- Closes the front of an optical sensor head against dust and light, and lets two leads out.
- Datum: lower left corner of the head's front face, which is 55 mm wide and 68 mm high.
- The head is open behind it from x 6.2 to 48.8, z 4 to 58.5.
- M3 threads in the head at x 3.5 and 51.5, z 12 and 64; one more at x 26, z 62.3 also holds a small hood. The screw at x 3.5, z 12 also holds a clip for the leads, on the outside of the plate.
- The leads leave with their plugs on, through a hole centred at x 25, z 44. The larger plug is 18.4 mm across its corners.
- A split grommet then goes round them; it is made for a 20 mm hole in a 1 mm panel.
- Visible, wiped clean, close to bare wafers. No load.
- 200 a year.

With no load to carry, the grommet sets the thickness: 1 mm sheet. The plate takes the full 55 x 68 mm of the face, so it overlaps the opening by at least 4 mm on every side and blocks light and dust.

The lead hole is 20 mm, which lets the 18.4 mm plug through with 0.8 mm a side. The leads can then be made and tested with their plugs on before they are fitted. Five 3.4 mm holes take the M3 screws, one of them shared with the hood and one with the leads' clip.

I cut it flat on the laser from 304 stainless and polish it. It needs no coating that could flake near a wafer, and there is nothing to bend.

The part in FreeCAD (millimetres):

```python
"""Front cover, drawn where it sits in the machine: the brief's datum corner is at x -178, y -32, z 67, and the outside faces -y."""

import FreeCAD as App
import Part
from FreeCAD import Vector

CLEAR = {2: 2.4, 2.5: 2.9, 3: 3.4, 4: 4.5}
SHEET = 1
HEAD_X, HEAD_Y, HEAD_Z = (-178, -123), 32, 135
SLOT_Z = (51, 67)
HEAD_SCREWS = [(x, z) for x in (-174.5, -126.5) for z in (79, 131)]
HOOD_SCREW = (-152, 129.3)
HEAD_GROMMET = (-153, 111)
HEAD_GROMMET_D = 20
NY = Vector(0, -1, 0)


def upright(points, y):
    return [Vector(x, y, z) for x, z in points]


def drill(shape, points, way, d, depth):
    """Holes from points along way."""
    return shape.cut([Part.makeCylinder(d / 2, depth, p, way) for p in points])


cover = Part.makeBox(
    HEAD_X[1] - HEAD_X[0],
    SHEET,
    HEAD_Z - SLOT_Z[1],
    Vector(HEAD_X[0], -HEAD_Y - SHEET, SLOT_Z[1]),
)
corners = [e for e in cover.Edges if abs(e.BoundBox.YLength - SHEET) < 0.01]
cover = cover.makeFillet(0.5, corners)
cover = drill(cover, upright(HEAD_SCREWS + [HOOD_SCREW], -HEAD_Y), NY, CLEAR[3], SHEET)
cover = drill(cover, upright([HEAD_GROMMET], -HEAD_Y), NY, HEAD_GROMMET_D, SHEET)

result = cover
Part.show(result)
```
